This is the outer body of a Schuko socket on the end of a mains cord. Depths run inward from the centre of the mouth.

- Form the CEE 7/3 recess, 38 to 39 mm wide and 17.5 mm deep.
- Enclose and hold a finished rigid frame: a floor disc 41 mm across (45.4 mm over two lugs) at 17.5 to 20.7 mm, two plug guides that rise from its edge to 2 mm, and ribs behind it, within 36.6 mm across, to 56 mm.
- Embed and insulate the frame's wiring: two bare contact tails at 230 V, 3.6 mm either side of the axis and up to 54 mm deep, an earth tag behind the floor disc, and three 2.4 mm cores, which are welded to these and run to the sheath.
- Leave room for two earth clips and their stops. They lie on one diameter, reach 21 mm from the axis and come within 1.2 mm of the mouth.
- Hold a 7 mm PVC-sheathed cord, whose sheath starts at 68 mm, against 60 N.
- Keep the frame in place as a plug is pulled out with 54 N.
- Give a hand grip, and hang on a 5 mm hook.
- Stay within 60 mm across and 100 mm long.
- Dry rooms; 100,000 a year.

Soft black PVC is moulded straight over the wired frame, because it fuses with the sheath and leaves no joint to open. Over 17 mm of sheath, 60 N gives 60 / (π x 7 x 17) = 0.16 MPa.

The recess is 38.4 mm at its floor and opens by 0.6 degrees a side for the slide, to 38.8 mm. Except at the clip slots, the PVC overlaps the front of the floor disc and of the guides by 1 to 1.3 mm, so 54 N presses on it with about 0.4 MPa.

Slots for clips and stops reach 22.2 mm from the axis. The nose has a radius of only 21.75 mm, so a bulge closes each slot, 51 mm over both. Two flats about 26 mm apart give the grip. The hanging eye is 15 mm wide, and its hole passes a 7 mm round. It runs along the pull of the mould halves, so it needs no extra slide. The tail tapers from 13 to 11 mm across to ease the cord's bend.

The part in FreeCAD (millimetres):

```python
"""Socket body."""

import FreeCAD as App
import Part
from FreeCAD import Vector
from math import copysign, cos, radians, sin, tan

ORIGIN, X_AXIS, Y_AXIS, Z_AXIS = Vector(0, 0, 0), Vector(1, 0, 0), Vector(0, 1, 0), Vector(0, 0, 1)

DRAFT = 0.6  # degrees
GATE_W, GATE_DEPTH, GATE_STUB = 2.5, 1.2, 0.1  # edge gates of the inner mouldings
LEAD_IN = 0.6  # the broken inner edge of the mouth
CORD_D, CORE_D, WIRE_D = 7, 2.4, 1.3  # H05VV-F 3G1.0
LAY_R = 1.42
BARE = 0.8
SHEATH_Z = 68
CROTCH = 2.5  # the PVC is left out where the cores still lie together
RECESS_D, RECESS_DEPTH = 38.4, 17.5  # stays within 38 to 39 where the PVC shrinks freely
PIN_PITCH = 19
GUIDE_GAP, GUIDE_W, GUIDE_Z = 33, 21, 2
CLIP_SLOT_SPAN, CLIP_SLOT_W = 44.4, 6.2
NOSE_R, COLLAR_R, COLLAR_Z, COLLAR_END = 21.75, 24.75, 9, 23
BULGE_SPAN, BULGE_W, BULGE_L = 51, 12, 24
NECK_R, NECK_Z, NECK_END, NECK_TAPER = 21, 28, 53, 1.5
FLAT_X, FLAT_Z = 13, 37
EYE_W, EYE_END = 15, 69
EYE_HOLE = [(17, 55.5), (17, 66), (7, 66), (7, 63)]  # (y, z)
TAIL_R, TAIL_Z, TAIL_END_R, SOCKET_L = 6.5, 63.5, 5.5, 85
INSERT_R, FLOOR_T, LUG = 20.5, 3.2, (45.4, 8)
FLOOR_BACK = RECESS_DEPTH + FLOOR_T
POCKET_END = 44.5
TUBE_R = 7.8
SEAT_DEPTH = 3
CAP_T = 1.5
LINK_W = 3
RIM_Z = POCKET_END + SEAT_DEPTH
CAP_BACK = RIM_Z + CAP_T
RIB_T, RIB_PITCH, RIB_GAP, RIB_END, SKIN = 1.8, 7.6, 6.4, 56, 2.7  # ribs core out the neck, under a skin of PVC
RIVET_PITCH = 20
RIVET_FLARE = (2.7, 0.3)
TAG_T, TAG_BEND, TAG_L, TAG_W, TAG_WAIST, TAG_TAIL = 0.7, 0.7, 27, 4.8, 2.6, 6.5
NUGGET = (1.7, 0.5, 3.5)  # a core's strands, compacted and resistance-welded to a tail
SPRING_T = 0.6
EAR_Y, TAIL_Y, TAIL_W, TAIL_L, TAIL_BEND, TAIL_PLAY = 5.5, 5.9, 3.6, 9.5, 1.8, 0.05
CONTACT = App.Placement(Vector(0, PIN_PITCH / 2, POCKET_END), App.Rotation())
CONTACTS = [CONTACT, App.Placement(ORIGIN, App.Rotation(Z_AXIS, 180)) * CONTACT]
CONTACT_WELD = App.Placement(Vector(0, -TAIL_Y - SPRING_T / 2, TAIL_L), App.Rotation())
TAG_WELD = App.Placement(Vector(TAG_L / 2 - TAG_T / 2, 0, FLOOR_BACK + TAG_TAIL), App.Rotation(Z_AXIS, -90))
CORES = {"line": (120, CONTACTS[0] * CONTACT_WELD),
         "neutral": (240, CONTACTS[1] * CONTACT_WELD),
         "earth": (0, TAG_WELD)}
SOCKET_BOWS = {"line": [(-2.5, 2, 61.5)], "neutral": [(-2.5, -2, 61.5)], "earth": [(2.5, 0, 39), (5.3, 0, 48)]}


def slope(length, angle=DRAFT):
    return length * tan(radians(angle))


TAIL_LINE = [(EAR_Y, -SPRING_T / 2), (-TAIL_Y, -SPRING_T / 2), (-TAIL_Y, TAIL_L)]  # (y, z) from a contact's ear to its tail
TAG_LINE = [(-TAG_L / 2, TAG_T / 2), (TAG_L / 2, TAG_T / 2), (TAG_L / 2, TAG_TAIL)]


def block(width, length, height, base=ORIGIN, draft=0):
    """Block that stands centred on base; draft narrows it towards its top."""
    x, y, inset = width / 2, length / 2, slope(height, draft)
    wedge = Part.makeWedge(-x, 0, -y, inset - y, inset - x, x, height, y, y - inset, x - inset)
    return wedge.rotated(ORIGIN, X_AXIS, 90).translated(base)


def rounded(corners, radii=(), grow=0):
    """Polygon face in the XZ plane; radii rounds its corners in turn.

    grow moves the outline outwards where all corners are round.
    """
    points = [Vector(x, 0, z) for x, z in corners]
    runs = [[point] for point in points]
    for i, radius in enumerate(radii):
        if radius:
            corner = points[i]
            back = (points[i - 1] - corner).normalize()
            ahead = (points[(i + 1) % len(points)] - corner).normalize()
            half = back.getAngle(ahead) / 2
            inward = (back + ahead).normalize()
            centre = corner + inward * (radius / sin(half))
            reach = radius / tan(half)
            arc = [corner + back * reach, centre - inward * radius, corner + ahead * reach]
            runs[i] = [centre + (point - centre) * (1 + grow / radius) for point in arc]
    edges = []
    for i, run in enumerate(runs):
        edges.append(Part.makeLine(runs[i - 1][-1], run[0]))
        if len(run) == 3:
            edges.append(Part.Arc(*run).toShape())
    return Part.Face(Part.Wire(edges))


def strip(line, t, bend):
    """Section of a strip along its middle line; bend is the inside radius."""
    (start, base), (corner, _), (_, end) = line
    side = copysign(t / 2, start - corner)
    return rounded([(corner - side, base - t / 2), (corner - side, end), (corner + side, end),
                    (corner + side, base + t / 2), (start, base + t / 2), (start, base - t / 2)],
                   [bend + t, 0, 0, bend])


def across(section, width):
    """Solid of a section in the XZ plane, with half its width on either side."""
    return section.translated(Vector(0, -width / 2, 0)).extrude(Vector(0, width, 0))


def both_sides(solid):
    """A solid and its mirror image across the YZ plane."""
    return solid.fuse(solid.mirror(ORIGIN, X_AXIS))


def placed(shape, placement):
    shape = shape.copy()
    shape.Placement = placement * shape.Placement
    return shape


def turned(profile, radii=()):
    """Solid about z from (r, z) corners; radii rounds them in turn."""
    section = rounded([*profile, (0, profile[-1][1]), (0, profile[0][1])], radii)
    return section.revolve(ORIGIN, Z_AXIS, 360)


def flats(start, knee, end, radius):
    """What two opposite grip flats take off a round body; corners are (x, z)."""
    section = rounded([knee, start, (BULGE_SPAN, start[1]), (BULGE_SPAN, end[1]), end], [radius])
    return both_sides(across(section, 2 * BULGE_SPAN))


def gate_stub(x, z):
    """Room in the PVC for what is left of an inner moulding's gate."""
    return block(2 * GATE_STUB, GATE_W, GATE_DEPTH, Vector(x, 0, z - GATE_DEPTH))


def socket_run(name):
    """Points that a core passes from its weld to the sheath."""
    angle, weld = CORES[name]
    start = weld.multVec(Vector(0, -WIRE_D / 2, 1.5 * BARE))
    end = Vector(LAY_R * cos(radians(angle)), LAY_R * sin(radians(angle)), SHEATH_Z)
    return [start, *(Vector(*point) for point in SOCKET_BOWS[name]), end]


def insulated(run):
    """A core that passes each point along z, with two tangent arcs from each to the next."""
    edges = []
    for p, q in zip(run, run[1:]):
        middle = (p + q) * 0.5
        chord = middle - p
        length = chord.Length
        on_arc = p + (chord + Vector(0, 0, length)) * (length / (2 * (length + chord.z)))
        edges += [Part.Arc(p, on_arc, middle).toShape(), Part.Arc(middle, p + q - on_arc, q).toShape()]
    way = Part.Wire(edges)
    return way.makePipeShell([Part.Wire([Part.makeCircle(CORE_D / 2, run[0])])], True, False)


# The room that takes a Schuko plug, with the slots behind the earth clips
recess = (
    turned([(RECESS_D / 2 + slope(RECESS_DEPTH), 0), (RECESS_D / 2, RECESS_DEPTH)])
    .fuse(turned([(RECESS_D / 2 + LEAD_IN, 0), (RECESS_D / 2, LEAD_IN)]))
    .fuse(block(CLIP_SLOT_SPAN + 2 * slope(RECESS_DEPTH), CLIP_SLOT_W + 2 * slope(RECESS_DEPTH),
                RECESS_DEPTH, draft=DRAFT))
)

# Floor and the two guides, as far as they reach into the PVC
height = RECESS_DEPTH - GUIDE_Z
guide_base = Vector(0, 0, GUIDE_Z)
guides = (
    turned([(INSERT_R - slope(height), GUIDE_Z), (INSERT_R, RECESS_DEPTH)])
    .common(block(GUIDE_W - 2 * slope(height), 2 * COLLAR_R - 2 * slope(height), height, guide_base, -DRAFT))
    .cut(block(2 * COLLAR_R, GUIDE_GAP + 2 * slope(height), height, guide_base, DRAFT))
)
lugs = block(*LUG, FLOOR_T, Vector(0, 0, RECESS_DEPTH))
lugs = lugs.makeFillet(1, [e for e in lugs.Edges if e.BoundBox.ZLength > 1])
insert_front = (
    Part.makeCylinder(INSERT_R, FLOOR_T, Vector(0, 0, RECESS_DEPTH))
    .fuse(lugs)
    .fuse(guides)
)

# Outside of insert and cap behind the floor: a tube round each contact, and four rows of ribs
r, x = NECK_R - SKIN, FLAT_X - SKIN
ribs = [
    block(2 * INSERT_R, RIB_T, RIB_END - FLOOR_BACK, Vector(0, side * 1.5 * RIB_PITCH, FLOOR_BACK), DRAFT)
    for side in (-1, 1)
]
inner_ribs = [
    block(INSERT_R - RIB_GAP / 2, RIB_T, RIB_END - FLOOR_BACK,
          Vector(end * (INSERT_R + RIB_GAP / 2) / 2, side * RIB_PITCH / 2, FLOOR_BACK), DRAFT)
    for end in (-1, 1) for side in (-1, 1)
]
tubes = [
    Part.makeCone(TUBE_R, TUBE_R - slope(CAP_BACK - FLOOR_BACK), CAP_BACK - FLOOR_BACK,
                  Vector(0, side * PIN_PITCH / 2, FLOOR_BACK))
    for side in (-1, 1)
]
frame_back = (
    Part.makeCompound(ribs + inner_ribs)
    .common(turned([(r, FLOOR_BACK), (r - slope(NECK_END - NECK_Z, NECK_TAPER), NECK_END - SKIN), (x, RIB_END)]))
    .cut(flats((r + 0.5, NECK_Z - SKIN), (x, FLAT_Z - SKIN / 2), (x - 0.5, TAIL_Z), 9))
    .fuse(Part.makeCompound(tubes))
)

# The cap behind the pockets' rims; a link joins its two lids and hems the earth core in
cap_top = frame_back.common(block(2 * COLLAR_R, 2 * COLLAR_R, SOCKET_L, Vector(0, 0, RIM_Z)))
cap_x = max(vertex.X for vertex in cap_top.Vertexes)
link = block(LINK_W, RIB_PITCH, CAP_T, Vector(cap_x - LINK_W / 2, 0, RIM_Z))
slots = block(TAIL_W + 2 * TAIL_PLAY, PIN_PITCH - 2 * TAIL_Y - SPRING_T - 2 * TAIL_PLAY, CAP_T, Vector(0, 0, RIM_Z))
frame = frame_back.fuse(link).cut(slots)

# A contact's ear and tail
tail = across(strip(TAIL_LINE, SPRING_T, TAIL_BEND), TAIL_W).rotated(ORIGIN, Z_AXIS, 90)

# Earth tag; the waist passes between the pockets
waist = [
    Part.makeCylinder((PIN_PITCH - TAG_WAIST) / 2, TAG_T, Vector(0, side * PIN_PITCH / 2, 0))
    for side in (-1, 1)
]
earth_tag = (
    across(strip(TAG_LINE, TAG_T, TAG_BEND), TAG_W)
    .cut(Part.makeCompound(waist))
    .translated(Vector(0, 0, FLOOR_BACK))
)
flares = [
    Part.makeCylinder(RIVET_FLARE[0] / 2, TAG_T + RIVET_FLARE[1], Vector(side * RIVET_PITCH / 2, 0, FLOOR_BACK))
    for side in (-1, 1)
]

welded_end = (
    block(*NUGGET, Vector(0, -NUGGET[1] / 2, BARE / 2 - NUGGET[2]))
    .fuse(Part.makeCylinder(WIRE_D / 2, 2 * BARE, Vector(0, -WIRE_D / 2, BARE / 2)))
)

cord_seat = Part.makeCylinder(CORD_D / 2, SOCKET_L - SHEATH_Z + CROTCH, Vector(0, 0, SHEATH_Z - CROTCH))

# Nose, collar, neck with two grip flats, and tail; a bulge behind each clip, and a hanging eye
neck_end_r, eye_r = (NECK_R - slope(z - NECK_Z, NECK_TAPER) for z in (NECK_END, EYE_END))
front = [(NOSE_R, 0), (NOSE_R, COLLAR_Z - 0.3), (COLLAR_R, COLLAR_Z), (COLLAR_R, COLLAR_END), (NECK_R, NECK_Z)]
front_radii = [0.6, 0.4, 1, 1, 4]

eye = (
    turned([(NECK_R, NECK_Z), (eye_r, EYE_END - 1), (1, EYE_END + 1)], [0, 3])
    .common(Part.makeBox(EYE_W, COLLAR_R, 2 * SOCKET_L, Vector(-EYE_W / 2, 0, 0)))
)
eye = eye.makeFillet(1, [
    e for e in eye.Edges
    if not isinstance(e.Curve, Part.Line) and abs(e.CenterOfMass.x) > EYE_W / 2 - 0.01
])

bulge = (
    block(2 * BULGE_L + 2 * slope(BULGE_SPAN / 2, 1), BULGE_W + 2 * slope(BULGE_SPAN / 2, 1), BULGE_SPAN / 2, draft=1)
    .rotated(ORIGIN, Y_AXIS, 90)
    .common(block(2 * BULGE_SPAN, BULGE_SPAN, BULGE_SPAN))
)
bulges = both_sides(bulge.makeFillet(0.8, [e for e in bulge.Edges if e.CenterOfMass.x > 0.01]))

hole_middle = rounded(EYE_HOLE, [1.5] * 4).rotated(ORIGIN, Z_AXIS, 90)
hole_end = (
    rounded(EYE_HOLE, [1.5] * 4, slope(EYE_W, 1))
    .rotated(ORIGIN, Z_AXIS, 90)
    .translated(Vector(EYE_W, 0, 0))
)
hanging_hole = both_sides(Part.makeLoft([hole_middle.OuterWire, hole_end.OuterWire], True, True))

socket_outside = (
    turned(front + [(neck_end_r, NECK_END), (TAIL_R, TAIL_Z), (TAIL_END_R, SOCKET_L - 0.3), (CORD_D / 2, SOCKET_L)],
           front_radii + [2, 2, 1])
    .cut(flats((COLLAR_R + 0.5, COLLAR_END), (FLAT_X, FLAT_Z), (FLAT_X - 0.5, TAIL_Z), 9))
)
rims = [
    e for e in socket_outside.Edges
    if not isinstance(e.Curve, Part.Line) and abs(e.CenterOfMass.x) > 1 and e.BoundBox.YLength > 0.1
]  # rims of the flats
socket_outside = (
    socket_outside.makeFillet(1.2, rims)
    .fuse(eye)
    .fuse(bulges)
    .cut(hanging_hole)
)

# What the socket body is moulded over; it embeds tails, welds and cores
socket_inserts = [
    insert_front,
    frame,
    gate_stub(LUG[0] / 2, FLOOR_BACK),
    gate_stub(cap_x, RIM_Z + GATE_DEPTH),
    earth_tag,
    *flares,
    *(placed(tail, place) for place in CONTACTS),
    *(placed(welded_end, weld) for _, weld in CORES.values()),
    *(insulated(socket_run(name)) for name in CORES),
    cord_seat,
]

result = socket_outside.cut(recess)
for room in socket_inserts:
    result = result.cut(room)
result = result.removeSplitter()
Part.show(result)
```
